Cables have to cross a hollow steel beam without touching its cut edges or getting lost inside it.

- The beam's two side plates are 25 mm thick; their outer faces are 165 mm apart.
- Fullest case: nine cables, six of 10 mm and three of 8 mm, laid three by three at 12 mm pitch with the thick ones in the outer rows.
- A rubber grommet lines each mouth and takes 2 mm all round.
- The side plates are only 115 mm high here, so keep the hole in them under 65 mm.
- The passage stays in the frame for life and is painted with it.
- 180 a year.

A length of standard steel pipe, welded into both side plates, gives the cables a smooth closed way and needs only a saw cut.

The bundle sets the diameter. Its corner cables lie 17 mm off the axis and are 10 mm thick, so it needs 44 mm. Pipe of 60.3 x 3.2 mm has a 53.9 mm bore, or about 50 mm inside the grommets, which leaves 3 mm round the bundle for threading. The next smaller common pipe, 48.3 x 3.2, has a bore of 41.9 mm and wouldn't take it.

At 185 mm long it stands 10 mm proud of each side plate. That gives the weld a corner to sit in and keeps the grommet's mouth clear of it. S235 welds easily, and the pipe carries no load worth counting.

CAD program (CadQuery, mm):

```python
"""Wide sleeve."""

import cadquery as cq

BIG_PIPE = (60.3, 3.2)
SLEEVE_L = 185


def tube(d, bore, length):
    return cq.Workplane("XY").circle(d / 2).circle(bore / 2).extrude(length)


size = BIG_PIPE
length = SLEEVE_L

result = tube(size[0], size[0] - 2 * size[1], length)
```
